The largest suction cup on a panel gripper carries 7 kg alone, straight up, at 80 kPa and with a safety factor of 2. It hangs on a finished brass fitting.

Fitting, measured down from its top face:
- 0 to 5.5 mm: hexagon of 16 mm across flats, corners turned to 17.5 mm; leave the first 3.5 mm bare for a spanner
- 5.5 to 14.5 mm: round shank of 15 mm, with 2 mm wide grooves of 12.5 mm diameter starting at 6.5 and 10.5 mm
- a G1/8 thread right through, countersunk to 10.6 mm at the foot, to be kept clean.

The cup must neither pull off nor twist on it. Panels vary in height by 12 mm, and light ones must not shut off the air. There is a clear spot 80 mm across and 50 mm from panel to top face. Need: 20,000 a year.

With the factor, 7 kg is 137 N, or 1,717 mm² at 80 kPa. If 0.72 of the lip's diameter stays sealed, it must be 65 mm. I take 70 mm, which holds 160 N.

Soft TPE is injection moulded round the primed fitting. It fills the grooves and grips 2 mm of hexagon. At 160 N the groove flanks see 1.5 N/mm², the highest load on this joint, so it needs a pull test. A collar of 24.5 mm, rounded at its edges, leaves up to 3.5 mm of TPE round the hexagon's corners. The opening below the foot is 11.5 mm, so the mould's core shuts on brass and keeps the thread clean.

A single fold with 3 mm walls gives an expected 20 mm of stroke at a height of 41 mm with the fitting; a second fold would add 19 mm and break the limit. The 23 mm neck can sink through the 33 mm waist, so eight bumps, 3.5 mm high, stop it and keep the air way open.

The model, in build123d:

```python
"""Cup 70."""

import math
from typing import NamedTuple
from build123d import *

class Cup(NamedTuple):
    """Sizes of one cup: diameters, and heights above the lip plane."""

    lip: float
    fold: float
    fold_z: float
    neck: float
    shoulder_z: float  # where the blend from the upper cone ends and the neck begins
    height: float
    edge: float  # radius round the top of the neck
    bore: float
    neck_length: float  # from the top down to the roof of the bellows
    roof: float  # flat round the bore
    waist: float  # inside
    waist_z: float
    wall: float  # returning wall
    cone_wall: float  # upper cone at the fold
    bend: float  # inside radius of fold and waist, and half that of the shoulder
    rim: float  # height of the lip's edge
    land: float  # flat on which the lip stands
    stroke: float  # until the folds close


class Ring(NamedTuple):
    """A round step or bead on a neck."""

    diameter: float
    height: float
    edge: float


class Insert(NamedTuple):
    """Sizes of one brass insert: diameters, and depths below its top face."""

    flats: float
    crest: float  # the corners of the hexagon are turned down to it; 0 where they stay sharp
    edge: float  # radius round the top of a turned head; a sharp hexagon is chamfered
    proud: float  # how far it stands out of the TPE
    hexagon: float  # its length; below it the insert is round
    shank: float
    length: float
    thread: float
    pitch: float
    tap_drill: float
    mouth: float  # of the countersink
    groove: float
    groove_width: float
    groove_depths: tuple  # to the upper flank of each groove


CUP_70 = Cup(lip=70, fold=68, fold_z=17, neck=23, shoulder_z=31, height=37.5, edge=1.5, bore=11.5, neck_length=12, roof=27,
             waist=33, waist_z=7.5, wall=3, cone_wall=3, bend=0.8, rim=2.5, land=2, stroke=20)  # 41 high with its insert
COLLAR_70 = Ring(diameter=24.5, height=5, edge=1.5)
BUMPS, BUMP, BUMP_HEIGHT, BUMP_EDGE = 8, 4.5, 3.5, 2  # round stops under the roof, which keep the air way open when vacuum draws the neck down through the waist
BUMP_LAND = 0.3  # between the bumps and the opening in the roof: so close that its rim can't tip onto the work
INSERT_MEDIUM = Insert(flats=16, crest=17.5, edge=1.2, proud=3.5, hexagon=5.5, shank=15, length=14.5, thread=9.73, pitch=0.907, tap_drill=8.8,
                       mouth=10.6, groove=12.5, groove_width=2, groove_depths=(6.5, 10.5))
HEX_CHAMFER = 30  # degrees from the end face
HEX_FACE = 0.98  # the round end face, on which the stud's washer seals, as a share of the flats
FOOT_CHAMFER = 0.3


def tangent(a, b):
    """Ends of the straight wall between two bends (r, z, radius); the radius is negative where the outline turns right."""
    slope = math.atan2(b[1] - a[1], b[0] - a[0]) - math.asin((b[2] - a[2]) / math.dist(a[:2], b[:2]))
    return [Vector(r + radius * math.sin(slope), z - radius * math.cos(slope)) for r, z, radius in (a, b)]


def half_section(*bends):
    """A half section in the XZ plane: straight walls that run round bends (r, z, radius); radius 0 is a corner."""
    walls = [tangent(a, b) for a, b in zip(bends, bends[1:] + bends[:1])]
    with BuildSketch(Plane.XZ) as section:
        with BuildLine():
            for bend, before, wall in zip(bends, walls[-1:] + walls, walls):
                if bend[2]:
                    TangentArc(before[1], wall[0], tangent=before[1] - before[0])
                Line(*wall)
        make_face()
    return section.sketch


def outer_bends(cup):
    """Waist, fold and shoulder as the outside has them."""
    outer = cup.bend + cup.wall
    waist = (cup.waist / 2 + outer, cup.waist_z, -cup.bend)
    fold = (cup.fold / 2 - outer, cup.fold_z, outer)
    shoulder = (cup.neck / 2 + 2 * cup.bend, cup.shoulder_z, -2 * cup.bend)
    return waist, fold, shoulder


def outside_section(cup):
    """Lip, waist, fold, upper cone and neck, solid to the axis."""
    top_edge = (cup.neck / 2 - cup.edge, cup.height - cup.edge, cup.edge)
    return half_section((0, 0, 0), (cup.lip / 2, 0, 0), (cup.lip / 2, cup.rim, 0), *outer_bends(cup), top_edge, (0, cup.height, 0))


def room_section(cup):
    """The room inside the bellows, from the lip up to the roof."""
    waist, fold, shoulder = outer_bends(cup)
    returning, cone = [(end - start).normalized() for start, end in (tangent(waist, fold), tangent(fold, shoulder))]
    crease = Vector(fold[:2]) - returning * (cup.cone_wall - cup.wall) / returning.cross(cone).Z
    roof_z = cup.height - cup.neck_length
    return half_section((0, 0, 0), (cup.lip / 2 - cup.land, 0, 0), (*waist[:2], -cup.bend - cup.wall),
                        (crease.X, crease.Y, cup.bend), (cup.roof / 2, roof_z, 0), (0, roof_z, 0))


def bellows(cup, supports=None):
    """The hollow body of a cup; supports are bumps that stand into its room."""
    with BuildPart() as room:
        revolve(room_section(cup), Axis.Z)
        if supports:
            add(supports, mode=Mode.SUBTRACT)
    with BuildPart() as body:
        revolve(outside_section(cup), Axis.Z)
        add(room.part, mode=Mode.SUBTRACT)
    return body.part


def bumps(cup, opening):
    """A ring of round studs that hang round the opening in the roof."""
    with BuildPart() as bump:
        with BuildSketch(Plane.XY.offset(cup.height - cup.neck_length)):
            Circle(BUMP / 2)
        extrude(amount=BUMP_HEIGHT, both=True)
        fillet(bump.edges().sort_by(Axis.Z)[0], BUMP_EDGE)
    with BuildPart() as ring:
        with PolarLocations(opening / 2 + BUMP_LAND + BUMP / 2, BUMPS, start_angle=180 / BUMPS):
            add(bump.part)
    return ring.part


def collar(cup, ring, square_top=False):
    """The bead round the top of a neck; its top is square where the hexagon sits on it."""
    with BuildPart() as bead:
        with BuildSketch(Plane.XY.offset(cup.height)):
            Circle(ring.diameter / 2)
        extrude(amount=-ring.height)
        lower, upper = bead.edges().filter_by(GeomType.CIRCLE).sort_by(Axis.Z)
        fillet([lower] if square_top else [lower, upper], ring.edge)
    return bead.part


def neck_top(cup):
    """Where the origin of a cup with an insert lies: on top of its neck, which the brass holds while the TPE shrinks."""
    return Pos(0, 0, cup.height)


def turned_head(insert):
    """What the lathe leaves of the hexagon's corners: a crest with a rounded edge, or a chamfer."""
    with BuildPart() as head:
        with BuildSketch():
            Circle((insert.crest or 2 * insert.flats) / 2)
        extrude(amount=-insert.hexagon)
        if insert.crest:
            fillet(head.edges().sort_by(Axis.Z)[-1], insert.edge)
        else:
            face = HEX_FACE * insert.flats / 2
            with BuildSketch(Plane.XZ):
                Polygon((face, 0), (insert.flats, -(insert.flats - face) * math.tan(math.radians(HEX_CHAMFER))), (insert.flats, 0), align=None)
            revolve(axis=Axis.Z, mode=Mode.SUBTRACT)
    return head.part


def insert_outside(insert):
    """A hexagon head below z = 0, with a round shank and anchor grooves where it is buried."""
    with BuildPart() as blank:
        with BuildSketch():
            RegularPolygon(insert.flats / 2, 6, major_radius=False)
        extrude(amount=-insert.hexagon)
        add(turned_head(insert), mode=Mode.INTERSECT)
        with BuildSketch(Plane.XY.offset(-insert.hexagon)):
            Circle(insert.shank / 2)
        extrude(amount=insert.hexagon - insert.length)
        chamfer(blank.edges().sort_by(Axis.Z)[0], FOOT_CHAMFER)
        with BuildSketch(Plane.XZ):
            with Locations(*[(insert.groove / 2, -depth) for depth in insert.groove_depths]):
                Rectangle(insert.shank, insert.groove_width, align=(Align.MIN, Align.MAX))
        revolve(axis=Axis.Z, mode=Mode.SUBTRACT)
    return blank.part


cup = CUP_70
insert = INSERT_MEDIUM
supports = bumps(CUP_70, CUP_70.bore)
bead = collar(CUP_70, COLLAR_70)

with BuildPart() as body:
    with Locations(neck_top(cup).inverse()):
        add(bellows(cup, supports))
        if bead:
            add(bead)
    with Locations((0, 0, insert.proud)):
        add(insert_outside(insert), mode=Mode.SUBTRACT)
        Hole(cup.bore / 2)

result = body.part
```
